Please design the closure for the top of an actuator tube. It guides the rod, keeps dirt out and takes the blow if the piston overruns.

All heights are from the tube's end face. The tube is 85 mm outside and has an M78 x 1.5 internal thread, 21 mm deep. The rod is 45 mm. Its bought guide is a bush 50 mm outside and 30 mm long that needs an H7 seat. The wiper is 52 mm outside and 6 mm high.

At the end of its travel the piston's 64 mm nose stops 20 mm below the tube's end, and must meet a rubber ring 47 x 65 x 10 mm there. Count on 7.74 kN. Above the tube, stay under 65 mm, where the rod's fittings come down.

It has to come off for a new wiper. Yearly need: 360.

Everything here is concentric, so I turn it from 6061 aluminium and anodise it. The M78 x 1.5 thread reaches 20 mm into the tube, and an 85 mm flange seats on the tube's end. With about 16 mm of thread engaged, 7.74 kN puts only about 4 MPa of shear in it.

The lower end has a 69 mm recess, 10 mm deep. The rubber ring is glued in it and ends flush, exactly where the piston's nose arrives. The recess is wider than the ring so that the rubber can bulge.

Above the flange a 62 mm boss rises to 39 mm. It holds the bush from 3 to 33 mm and the wiper in the last 6 mm. Between recess and bush the bore is 46 mm, so the rod touches only the bush and the wiper. Two 5 mm holes in the boss take a pin spanner, since a round part in a tight thread gives no other grip. They are milled flat-bottomed and 4 mm deep, so 2 mm of the boss's 6 mm wall stays between a pin and the bush. A 56 mm boss would have only 3 mm of wall there: the same holes would break through to the back of the bush, and a pin could dent it onto the rod.

The model, in FreeCAD:

```python
"""Rod gland."""

import FreeCAD as App
import Part
from FreeCAD import Vector

TUBE_D = 85
GLAND_THREAD, GLAND_IN, GLAND_OUT, BOSS_D = 78, 20, 39, 62
ROD_D = 45
BUSH, WIPER, BUSH_Z = (ROD_D + 0.06, 50, 30), (ROD_D, 52, 6), 3
GLAND_BUFFER = (47, 65, 10)
BUFFER_ROOM = 69
GLAND_PROFILE = [(BUFFER_ROOM, -GLAND_IN), (GLAND_THREAD - 2, -GLAND_IN), (GLAND_THREAD, 1 - GLAND_IN), (GLAND_THREAD, -3), (GLAND_THREAD - 2.4, -3), (GLAND_THREAD - 2.4, 0),
                 (TUBE_D, 0), (TUBE_D, 4), (TUBE_D - 4, 6), (BOSS_D, 6), (BOSS_D, GLAND_OUT - 0.5), (BOSS_D - 1, GLAND_OUT), (WIPER[1] + 0.8, GLAND_OUT), (WIPER[1], GLAND_OUT - 0.4),
                 (WIPER[1], GLAND_OUT - WIPER[2]), (BUSH[1] + 0.8, GLAND_OUT - WIPER[2]), (BUSH[1], GLAND_OUT - WIPER[2] - 0.4), (BUSH[1], BUSH_Z), (ROD_D + 1, BUSH_Z),
                 (ROD_D + 1, GLAND_BUFFER[2] - GLAND_IN), (BUFFER_ROOM, GLAND_BUFFER[2] - GLAND_IN)]
SPANNER_D, SPANNER_Z, SPANNER_DEPTH = 5, 24, 4  # two blind holes in the boss, for a pin spanner; they stop 2 mm short of the bush


def lathe(profile):
    """A solid about Z from its (diameter, z) outline."""
    points = [Vector(d / 2, 0, z) for d, z in profile]
    face = Part.Face(Part.makePolygon(points + points[:1]))
    return face.revolve(Vector(0, 0, 0), Vector(0, 0, 1), 360)


def radial_bore(outer_d, z, direction, d, depth):
    """A flat-bottomed hole into a round face of diameter outer_d, drawn from its floor to 1 mm outside the face."""
    floor = direction * (outer_d / 2 - depth) + Vector(0, 0, z)
    return Part.makeCylinder(d / 2, depth + 1, floor, direction)


SPANNER_SEATS = [Vector(0, 1, 0), Vector(0, -1, 0)]

part = lathe(GLAND_PROFILE)
for seat in SPANNER_SEATS:
    part = part.cut(radial_bore(BOSS_D, SPANNER_Z, seat, SPANNER_D, SPANNER_DEPTH))

result = part
Part.show(result)
```
